Operators read a rotary table's angle in whole degrees from this ring, which turns with the table under its rim. Heights count down from the table's face: the ring's seat on the cast iron table is 392.08 mm in diameter and runs from 29 to 48 mm, below a rim of 400 mm diameter. At 48 mm lies the housing's fixed, oiled running face, 404 mm across, which chips and coolant must not reach. A felt ring, 396 mm inside, 404 mm outside and 3 mm thick, is to be carried for that. A fixed pointer ends 206 mm from the axis. The lines must be legible to someone looking down at the table, and the ring must never slip. Make 40 a year.

A ring that must not slip is best shrunk on. Its 392 mm bore is 0.08 mm smaller than the seat, so warming it by some 40 °C lets it pass; a 3 mm spring pin backs the fit. It is turned from C45.

The outside leans at 18°, from 400 mm under the table's rim to 410 mm, so the lines face a reader above, and 1 mm stays free to the pointer. There are 360 lines, 3.6 mm apart at the lower edge and 9, 7.5 or 5 mm high for tens, fives and units. Lines alone would not tell one ten from another, 30° from 130°, so the numbers 0 to 350 stand above the tens' lines, 4 mm high, in the 6.4 mm left free there. Their strokes are 0.5 mm wide and up to 0.2 mm deep, and the numbers rise to the reader's right. At the top the wall is only 4 mm, so the ring is engraved while the blank is still thick and bored afterwards.

The lower edge runs 0.4 mm above the housing's face. A groove there, 4 mm wide and 2 mm deep, lets the felt stand out by 1 mm, so it is pressed onto the face.

CAD program (CadQuery, mm):

```python
"""Degree ring."""

import math
import cadquery as cq


def polar(r, angle, *z):
    return (r * math.cos(math.radians(angle)), r * math.sin(math.radians(angle)), *z)


LAND = -48
TABLE_R = 200
RIM_W = -29
RING_SEAT_R = 196
RING_R = 205
FELT_R, FELT_W, FELT_GROOVE, RING_BOTTOM = 200, 4, 2, LAND + 0.4
TICK_TOOL = 1.5
TICK_DEPTH = 0.12
FIGURE_H, FIGURE_W, FIGURE_PITCH, FIGURE_LINE, FIGURE_DEPTH = 4, 2.2, 3, 0.5, 0.2
FIGURE_RISE = 12.2  # the figures' middle above the ring's knee, halfway from the tens' lines to the top edge
# Strokes of the figures 0 to 9, from key to key of a number pad with 1 at its lower left
FIGURES = ("13 39 79 17", "78 28 13", "79 69 46 14 13", "79 46 13 39", "47 46 39",
           "79 47 46 36 13", "79 17 13 36 46", "79 39", "17 39 13 46 79", "79 47 46 39 13")


def spin(points):
    return cq.Workplane("XZ").polyline(points).close().revolve(360, (0, 0), (0, 1))


def graduation(count, start, step, lengths):
    return [(start + k * step, lengths[0 if k % 10 == 0 else 1 if k % 5 == 0 else 2]) for k in range(count)]


RING_KNEE, RING_PIN_ANGLE = RIM_W - 16, 165  # a spring pin backs the shrink fit of the degree ring
DEGREE_RING = [(RING_R - 0.5, RING_BOTTOM), (RING_R, RING_BOTTOM + 0.5), (RING_R, RING_KNEE), (TABLE_R, RIM_W - 0.6), (TABLE_R - 0.6, RIM_W),
               (RING_SEAT_R, RIM_W), (RING_SEAT_R, RING_BOTTOM)]
FELT_SEAT = [(FELT_R + s * FELT_W / 2, RING_BOTTOM + z) for s, z in ((-1, 0), (-1, FELT_GROOVE), (1, FELT_GROOVE), (1, 0))]
RING_TICKS, RING_SLOPE = graduation(360, 0, 1, (9, 7.5, 5)), (RING_R - TABLE_R) / (RIM_W - 0.6 - RING_KNEE)


def ring_tick(rise):
    """Where the engraver's centre lies, rise above the ring's knee."""
    return cq.Vector(RING_R - rise * RING_SLOPE + TICK_TOOL / 2 - TICK_DEPTH, 0, RING_KNEE + rise)


marks = []
for angle, length in RING_TICKS:
    foot, top = ring_tick(0), ring_tick(length)
    circle = cq.Wire.makeCircle(TICK_TOOL / 2, foot, cq.Vector(0, 0, 1))
    mark = cq.Solid.extrudeLinear(circle, [], top - foot)
    marks.append(mark.rotate(cq.Vector(0, 0, 0), cq.Vector(0, 0, 1), angle))


def figure(strokes):
    """What the engraver removes for one figure, upright about the origin, with the ring's face at z = 0."""
    bars = []
    for keys in strokes.split():
        (x0, y0), (x1, y1) = [((int(key) - 1) % 3 / 2 * (FIGURE_W - FIGURE_LINE), (int(key) - 1) // 3 / 2 * (FIGURE_H - FIGURE_LINE)) for key in keys]
        corner = cq.Vector(x0 - FIGURE_W / 2, y0 - FIGURE_H / 2, -FIGURE_DEPTH)
        bars.append(cq.Solid.makeBox(x1 - x0 + FIGURE_LINE, y1 - y0 + FIGURE_LINE, 1, corner))
    return bars[0].fuse(*bars[1:]).clean()


# The numbers 0 to 350 stand on the leaning face, each centred above its ten's line
figures = [figure(strokes) for strokes in FIGURES]
leaning_face = cq.Location(cq.Plane(origin=(RING_R - FIGURE_RISE * RING_SLOPE, 0, RING_KNEE + FIGURE_RISE), xDir=(0, 1, 0), normal=(1, 0, RING_SLOPE)))
for ten in range(0, 360, 10):
    number = str(ten)
    for k, digit in enumerate(number):
        offset = cq.Vector((k - (len(number) - 1) / 2) * FIGURE_PITCH, 0, 0)
        engraved = figures[int(digit)].translate(offset).moved(leaning_face)
        marks.append(engraved.rotate(cq.Vector(0, 0, 0), cq.Vector(0, 0, 1), ten))

ring_pin = (
    cq.Workplane(cq.Plane(origin=polar(TABLE_R + 2, RING_PIN_ANGLE, RIM_W - 4), normal=polar(-1, RING_PIN_ANGLE, 0)))
    .circle(3 / 2)
    .extrude(15)
)

result = (
    spin(DEGREE_RING)
    .cut(spin(FELT_SEAT))
    .cut(ring_pin)
    .cut(cq.Workplane(obj=cq.Compound.makeCompound(marks)))
)
```
